The front of a wheeled site machine stands on two round legs of 32 mm steel tube that spread towards the floor. Under load they try to spread further. I need a member that ties them together 380 mm above the floor.

At that height the leg axes are 487 mm apart, symmetrical about the machine's centre plane. In the plane that holds both legs, each leans 24.2° from square to the line joining them. Reckon with 2 kN along that line, pull or push, when the machine is set down hard. It lives outdoors, wet and splashed with mortar. We build 300 machines a year, one piece in each.

The load is small and lies along the piece, so a straight tube does it. I take 30 x 2.5 mm mild steel: its 216 mm² see 2,000 / 216 = 9 MPa.

The joint matters more than the section. Each end is notched with a 32 mm round cut, tilted by the legs' 24.2°, so the tube sits on the leg all round without a gap to fill. At 30 mm it is slightly narrower than the leg, which leaves the leg's surface free on both sides for the weld. Along the axis, 452 mm remain between the notches.

It is sawn from stock tube, notched at both ends and welded in, then powder coated with the stand. The legs close its ends, so water has no open way in.

The model, in CadQuery:

```python
"""Brace. It lies along x with its middle at the origin, which is 380 mm above the floor; z points up in the plane of the legs.
LOOP and BRACE_Z are in the machine's own axes: y across it, z up from the floor."""

from math import atan2, degrees, sqrt
import cadquery as cq

TUBE_D = 32
TOP_Y, TOP_Z, SKID_Y, TAIL_Y = 153.5, 575, 316, 250
LOOP = [(340, TOP_Y, TOP_Z), (480, TAIL_Y, 400), (500, TAIL_Y, 258), (-415, SKID_Y, -12.6), (-362, SKID_Y, 223), (-280, TOP_Y, TOP_Z)]
BRACE_Z, BRACE_D, BRACE_WALL = 380, 30, 2.5

LEG = (cq.Vector(LOOP[5]) - cq.Vector(LOOP[4])).normalized()
BRACE_END = cq.Vector(LOOP[4]) + LEG * ((BRACE_Z - LOOP[4][2]) / LEG.z)
COPE = degrees(atan2(-LEG.y, sqrt(1 - LEG.y**2)))  # the legs lean in by this much

result = (
    cq.Workplane("YZ", origin=(-BRACE_END.y, 0, 0))
    .circle(BRACE_D / 2)
    .circle(BRACE_D / 2 - BRACE_WALL)
    .extrude(2 * BRACE_END.y)
)
for side in (-1, 1):  # notched to sit on the legs
    leg = (
        cq.Workplane("XY")
        .cylinder(200, TUBE_D / 2)
        .rotate((0, 0, 0), (0, 1, 0), -side * COPE)
        .translate((side * BRACE_END.y, 0, 0))
    )
    result = result.cut(leg)
```
